The steel lever of a gas valve needs a cover for the hand: yellow, soft, warm to touch, and impossible to pull off in use. Positions are from the stem's axis and the underside of the lever's hub.

The lever's blade is 2.5 mm thick with its underside 8.3 mm up. It starts 26 mm from the axis, 14.6 mm wide, narrows to 11 mm at 72 mm out, swells to 14.4 mm at 85 mm and ends round at 99.3 mm. Towards the stem it slopes down at 31 degrees. The lever comes finished and coated.

Keep within 115 mm of the axis and 18 mm above the hub's underside. The valve's socket lies 13.1 mm below it, and fingers need 15 mm between. The hand pushes sideways with up to 70 N. Indoors and out, -20 to +60 °C; 200,000 a year.

Soft PVC is moulded straight over the finished lever. A sleeve pushed on would have to stretch over the swollen tip; moulded round it, the cover is locked by the 11 mm waist behind the 14.4 mm swell.

The wall is 1.3 mm at the sides and below, and 1.6 mm on top. The melt enters from above and runs ahead in the thicker top, which holds the blade down on four pins in the mould. These leave four 3 mm holes in the underside, 17 mm apart, where a little steel shows.

The long edges are rounded to 2.4 mm for the hand. The cover runs round the start of the slope and ends 23.5 mm from the axis, so the fingers meet no steel edge on the level part. It reaches 100.6 mm out and 12.4 mm up, and leaves about 20 mm over the socket under the level part.

The part in CadQuery (millimetres):

```python
"""Grip."""

import cadquery as cq
from math import cos, radians, sin

CHAMFER = 0.5
SHEET, LEVER_W = 2.5, 14.6
HUB = 8.3
TAB_EDGE = 9
CRANK_ANGLE, CRANK_R, CRANK_RISE = 31, 3, 8.3
WAIST, SWELL, TIP = (-75, 5.4, 25), (-87, 8.4, 24), (-107.5, 0, 5)  # corners of the blade: x, y, radius
GRIP_X, GRIP_WALL, GRIP_TOP, GRIP_EDGE = -23.5, 1.3, 1.6, 2.4
PIN_D, PIN_X, PIN_PITCH, PINS = 3, -93, 17, 4  # the mould's pins carry the blade from below
TAB_ROOT = HUB - LEVER_W / 2
CRANK_X = -TAB_EDGE - TAB_ROOT
CRANK_MID = CRANK_R + SHEET / 2
CRANK_SLOPE = (CRANK_RISE - 2 * CRANK_MID * (1 - cos(radians(CRANK_ANGLE)))) / sin(radians(CRANK_ANGLE))
BLADE_X = CRANK_X - 2 * CRANK_MID * sin(radians(CRANK_ANGLE)) - CRANK_SLOPE * cos(radians(CRANK_ANGLE))


def blade_outline():
    """The level part of the lever: it tapers to a waist and swells into an oval tip."""
    side = [(BLADE_X, LEVER_W / 2), WAIST[:2], SWELL[:2]]
    points = [*side, TIP[:2], *[(x, -y) for x, y in reversed(side)]]
    outline = cq.Wire.makePolygon([cq.Vector(x, y) for x, y in points], close=True)
    for x, _, radius in (WAIST, SWELL, TIP):
        outline = outline.fillet2D(radius, [v for v in outline.Vertices() if abs(v.X - x) < 0.01])
    return cq.Workplane(obj=outline).toPending()


def crank_path():
    """The middle of the sheet, from the blade down to the hub."""
    top = CRANK_RISE + SHEET / 2
    middle, end = [
        (BLADE_X + CRANK_MID * sin(a), top - CRANK_MID * (1 - cos(a)))
        for a in (radians(CRANK_ANGLE / 2), radians(CRANK_ANGLE))
    ]
    return (
        cq.Workplane("XZ")
        .moveTo(BLADE_X, top)
        .threePointArc(middle, end)
        .polarLine(CRANK_SLOPE, -CRANK_ANGLE)
        .tangentArcPoint((CRANK_X, SHEET / 2), relative=False)
        .wire()
    )


def make_lever():
    """The blade and the crank of the lever."""
    crank = (
        cq.Workplane("YZ", origin=(BLADE_X, 0, CRANK_RISE + SHEET / 2))
        .rect(LEVER_W, SHEET)
        .sweep(crank_path())
    )
    blade = blade_outline().extrude(SHEET).translate((0, 0, CRANK_RISE))
    return crank.union(blade)


def beyond(x):
    """All that lies past x, towards the hub."""
    return cq.Workplane("YZ", origin=(x, 0, 0)).rect(100, 100).extrude(100)


def grip_outside():
    pins = (
        cq.Workplane("XY", origin=(0, 0, CRANK_RISE))
        .pushPoints([(PIN_X + i * PIN_PITCH, 0) for i in range(PINS)])
        .circle(PIN_D / 2)
        .extrude(-GRIP_WALL)
    )
    return (
        blade_outline()
        .offset2D(GRIP_WALL, "intersection")
        .extrude(GRIP_WALL + SHEET + GRIP_TOP)
        .translate((0, 0, CRANK_RISE - GRIP_WALL))
        .edges("not |Z")
        .filter(lambda e: e.Center().x < BLADE_X)
        .fillet(GRIP_EDGE)
        .cut(beyond(BLADE_X))
        .faces(">X")
        .wires()
        .toPending()
        .sweep(crank_path())
        .cut(beyond(GRIP_X))
        .faces(">X")
        .edges()
        .fillet(CHAMFER)
        .cut(pins)
    )


result = grip_outside().cut(make_lever())
```
